Dust must stay out of a small electrics housing that stands on a flat aluminium cover. From the housing's centre, its underside has a recess of 30.4 x 17.4 mm, 1.3 mm deep, with 1.6 mm corner radii; the rim round it stands on the cover. Within the recess the housing is hollow over 28.2 x 15.2 mm, except for two solid corners beyond x = 9.5, y = -3 and x = -9.5, y = 3. M2.5 screws pass through these at (12.5, -6) and (-12.5, 6). The cover has a round-ended pocket of 26 x 11 mm on the same centre, through which wires rise. No pressure acts on the joint, and 400 are wanted yearly.

The housing's rim fixes the gap at 1.3 mm, and its walls press on a strip only 1.1 mm wide. Solid rubber would need much force there, so I take soft closed-cell sponge, 2 mm thick, squeezed by 35%. It is laser-cut from sheet.

The outline fills the recess, which locates the gasket. The opening follows the hollow but is 1 mm smaller all round. This makes the ring 2.1 mm wide, enough to pick up and lay in place, and still leaves the wires' pocket open except near the two solid corners.

At the two solid corners the gasket widens into pads with 2.9 mm holes, so it also seals round the screws. The land between screw hole and pocket is narrowest there, at just under 0.9 mm, which is enough against dust but would be little against pressure.

The part in OpenSCAD (millimetres):

```openscad
// Block gasket.

$fn = 96;

SPONGE_T = 2;
CLEAR = 2.9;  // clearance hole for an M2.5 screw
BLOCK_W = 32;
BLOCK_T = 19;
BLOCK_SCREWS = [[-12.5, 6], [12.5, -6]];
BLOCK_WALL = 1.9;
BLOCK_BOSS = 3;
BLOCK_ROOM_R = 2.2;
// the skirt stands on the cover, round the gasket
BLOCK_SKIRT = 0.8;
REBATE_R = 1.6;
BLOCK_GASKET_LIP = 1;

eps = 0.01;

module block_rebate() {
    offset(r = REBATE_R) offset(delta = -REBATE_R)
        square([BLOCK_W - 2 * BLOCK_SKIRT, BLOCK_T - 2 * BLOCK_SKIRT], center = true);
}

module block_room() {
    x = BLOCK_W / 2 - BLOCK_WALL;
    y = BLOCK_T / 2 - BLOCK_WALL;
    boss_x = BLOCK_SCREWS[1][0] - BLOCK_BOSS;
    boss_y = BLOCK_SCREWS[1][1] + BLOCK_BOSS;
    half = [[boss_x, -y], [boss_x, boss_y], [x, boss_y], [x, y]];

    // inner corners, then outer corners
    offset(r = -BLOCK_ROOM_R) offset(delta = BLOCK_ROOM_R)
        offset(r = BLOCK_ROOM_R) offset(delta = -BLOCK_ROOM_R)
            polygon([for (s = [1, -1], p = half) s * p]);
}

module gasket() {
    difference() {
        linear_extrude(SPONGE_T)
            block_rebate();
        translate([0, 0, -eps])
            linear_extrude(SPONGE_T + 2 * eps) {
                offset(delta = -BLOCK_GASKET_LIP)
                    block_room();
                for (p = BLOCK_SCREWS)
                    translate(p)
                        circle(d = CLEAR);
            }
    }
}

gasket();
```
